One end housing of a tilting rotary table for mills is packed up until its tilt axis lines up with that of the other end, and this piece fills the gap under its front or rear foot: nominally 0.46 mm, but known only when the housing stands in place. From the middle of the 202 by 334 mm pedestal, each foot bears from 76 to 167 mm out over the full 202 mm, and two M16 screws 80 mm apart stand at 142 mm with a 12 mm dowel midway between them; the piece must go in from the outer side while these stand, and the middle stays open as a drain. This end passes on 600 N m of cutting torque about the tilt axis in flood coolant, and two pieces a table make 100 a year.

The gap is known only at assembly, so this is a flat shim whose thickness is picked then, with 0.46 mm as the nominal. It is cut by laser from stainless 304 sheet, because coolant reaches it.

The outline, 202 by 91 mm, covers the whole foot and leaves the drain free. Three slots 17.5 mm wide run from the inner edge to the line of the screws. The shim therefore slides in from outside, past both screws and the dowel, and can be changed with the housing only slackened and raised a little. The dowel has play in its slot, since it locates the housing and not the shim. Beyond the slots' ends 16 mm of sheet hold the piece together.

About 14,500 mm² still bear. The cutting torque acts across 284 mm between front and rear screws: 600 / 0.284 = 2.1 kN, or 0.15 N/mm² on one shim.

The model, in FreeCAD:

```python
"""Foot shim. Slid in from the side, past the screws and the dowel."""

import FreeCAD as App
import Part
from FreeCAD import Vector

HALF_W = 167  # half the pedestal's 334, from its middle to the foot's outer edge
BASE_X = 668
HOUSING_X = 466  # inner faces of pedestals and housings
HOUSING_MID = (HOUSING_X + BASE_X) / 2
FOOT_ROOM_Y = 76
HOLD_PITCH = 80
HOLD_Y = 142
SHIM_T = 0.46  # nominal; the thickness is chosen at assembly, for the height of the tilt axis
CLEAR = {3: 3.4, 4: 4.5, 5: 5.5, 6: 6.6, 8: 9, 10: 11, 12: 13.5, 16: 17.5}
SHIM_SLOTS = [Vector(side * HOLD_PITCH / 2, HOLD_Y, 0) for side in (-1, 1)]
DOWEL_SLOT = Vector(0, HOLD_Y, 0)


shim = Part.makeBox(
    BASE_X - HOUSING_X,
    HALF_W - FOOT_ROOM_Y,
    SHIM_T,
    Vector(HOUSING_X - HOUSING_MID, FOOT_ROOM_Y, 0),
)
shim = shim.makeFillet(2, [e for e in shim.Edges if e.BoundBox.ZLength > SHIM_T / 2])

width = CLEAR[16]
for slot in (*SHIM_SLOTS, DOWEL_SLOT):
    end = Part.makeCylinder(width / 2, SHIM_T + 2, slot - Vector(0, 0, 1))
    # open towards the foot's edge
    mouth = Part.makeBox(width, HOLD_Y, SHIM_T + 2, Vector(slot.x - width / 2, 0, -1))
    shim = shim.cut(mouth.fuse(end))

result = shim.removeSplitter()
Part.show(result)
```
